This part carries a rail robot's two wheels and joins them to the body below. Heights count from the body's lid, lengths from the middle.

- Axles: 15 mm, at ±64, height 174. Each has a torque arm on an M4 screw 22 mm below it.
- Foot: four M6 at ±40, heights 6.5 and 19; two 5 mm dowels at ±20, height 12.5.
- Four guide-roller blocks at ±54, heights 74 and 110, each on two M4 screws 25 mm apart.
- Tag reader at the middle, height 92: two M3 at ±21 and a cable.
- A cover, 160 mm wide inside, takes M3 screws at ±76, height 54. Two 4 mm pins at ±45 enter from above; its roof is at 187.
- Worst load: 840 N upward on one axle, 24 mm in front of the part. Motor torque: 3 N m a wheel.
- Ammonia and damp; 150 a year.

Everything that guides the robot meets here, so one flat part should hold all the positions. I use 6061-T6 plate, 8 mm thick, 159 × 185.5 mm, which leaves 0.5 mm a side in the cover.

The worst axle load acts 24 + 4 = 28 mm from the plate's mid-plane, and bends it with 840 × 28 = 23.5 N m. Beside the recess, at the torque arm's hole, 33.5 mm of full thickness remains. That gives 23,500/(33.5 × 8²/6) = 66 MPa, without counting the thinner web.

The blank is laser-cut, but a laser edge is no seat for an axle or a dowel. Those bores are milled in one set-up, at 15.02 and 5.02 mm, so the wheels stand true to the foot. The same set-up mills a recess of 84 × 42 mm, 5 deep, between the axles, which saves about 47 g. The other holes are drilled in a jig. In the top edge, two countersunk holes lead the cover's pins in. Powder coating protects the plate; its seats stay bare.

The model, in FreeCAD:

```python
"""Upright plate. Lies flat: x along the rail, y the height, z its thickness.

y counts from the body's floor, so it is 135 (BOX_H) more than the height above the lid.
"""

import FreeCAD as App
import Part
from FreeCAD import Vector
import math

SHEET, PLATE = 2, 3
SHEET_PLAY = 0.5
CLEAR = {2: 2.4, 3: 3.4, 4: 4.5, 5: 5.5, 6: 6.6, 8: 9}
LEAD_IN = 0.4
BOX_H = 135
RAIL_H = 60
RAIL_Z = 196
RAIL_TOP = RAIL_Z + RAIL_H
TAG_Z = 227
BOGIE_Y, WHEELBASE = 156, 128
WHEEL_YS = (BOGIE_Y - WHEELBASE / 2, BOGIE_Y + WHEELBASE / 2)
TREAD_R = 53
AXLE_Z = RAIL_TOP + TREAD_R
BEARING_BORE = 15
PRESS = 0.02
TAB_ARM = 22
UPRIGHT_L = 164
UPRIGHT_TOP = 325
UPRIGHT_T = 8
UPRIGHT_FOOT = BOX_H + SHEET_PLAY
BAR = 8
COVER_SCREW_Y, COVER_SCREW_Z = UPRIGHT_L / 2 - SHEET - BAR / 2, 189
COVER_PIN_Y = 45
COVER_PIN_L = 8
COVER_PIN_FLANGE = (5.5, 1)
COVER_PIN_SINK = 7
FOOT_SCREWS = [(s * 40, z) for s in (-1, 1) for z in (141.5, 154)]
FOOT_DOWELS, DOWEL_D = [(s * 20, 147.5) for s in (-1, 1)], 5
GUIDE_Y = 54
GUIDE_ZS = (209, 245)
GUIDES = [(s * GUIDE_Y, z) for z in GUIDE_ZS for s in (-1, 1)]
GUIDE_HOLES = 25
READER_HOLES = 42
READER_WAY = 12
REAR = Vector(0, -1, 0)


def size(span):
    return span[1] - span[0]


def panel(u, v, radius=0, bottom=0, top=UPRIGHT_T):
    """A rectangle over two spans, from bottom to top."""
    box = Part.makeBox(size(u), size(v), top - bottom, Vector(u[0], v[0], bottom))
    if radius:
        corners = [e for e in box.Edges if e.BoundBox.ZLength > (top - bottom) / 2]
        box = box.makeFillet(radius, corners)
    return box


def lead_in(d, x, y):
    """Chamfers the mouth of a bore, at x, y on the underside."""
    return Part.makeCone(d / 2 + LEAD_IN, d / 2 - LEAD_IN, 2 * LEAD_IN, Vector(x, y, 0))


PLATE_L, PLATE_TOP = UPRIGHT_L - 2 * (SHEET + SHEET_PLAY), UPRIGHT_TOP - PLATE - COVER_PIN_FLANGE[1]
UPRIGHT_HOLES = {  # (x from the middle, y)
    "axle": [(y - BOGIE_Y, AXLE_Z) for y in WHEEL_YS],
    "tab": [(y - BOGIE_Y, AXLE_Z - TAB_ARM) for y in WHEEL_YS],
    "cover": [(s * COVER_SCREW_Y, COVER_SCREW_Z) for s in (-1, 1)],
    "guide": [(y + s * GUIDE_HOLES / 2, z) for y, z in GUIDES for s in (-1, 1)],
    "reader": [(s * READER_HOLES / 2, TAG_Z) for s in (-1, 1)],
}
UPRIGHT_WINDOW = ((-42, 42), (264, 306), 8)
COVER_PIN_HOLES = [(s * COVER_PIN_Y, PLATE_TOP, UPRIGHT_T / 2) for s in (-1, 1)]

bores = {"axle": BEARING_BORE + PRESS, "tab": 4, "cover": CLEAR[3], "guide": CLEAR[4], "reader": 3}
holes = [(UPRIGHT_HOLES[name], d) for name, d in bores.items()]
holes += [(FOOT_SCREWS, CLEAR[6]), (FOOT_DOWELS, DOWEL_D + PRESS), ([(0, TAG_Z)], READER_WAY)]

plate = panel((-PLATE_L / 2, PLATE_L / 2), (UPRIGHT_FOOT, PLATE_TOP))
for spots, d in holes:
    for x, y in spots:
        plate = plate.cut(Part.makeCylinder(d / 2, UPRIGHT_T + 2, Vector(x, y, -1)))
plate = plate.cut(panel(*UPRIGHT_WINDOW, bottom=PLATE))
for spots, d in ((UPRIGHT_HOLES["axle"], BEARING_BORE), (FOOT_DOWELS, DOWEL_D)):
    for x, y in spots:
        plate = plate.cut(lead_in(d, x, y))
sink_depth = (COVER_PIN_SINK - CLEAR[4]) / 2 / math.tan(math.radians(90 / 2))
for spot in COVER_PIN_HOLES:
    plate = plate.cut(Part.makeCylinder(CLEAR[4] / 2, COVER_PIN_L + 1, Vector(*spot), REAR))
    plate = plate.cut(Part.makeCone(COVER_PIN_SINK / 2, CLEAR[4] / 2, sink_depth, Vector(*spot), REAR))

result = plate
Part.show(result)
```
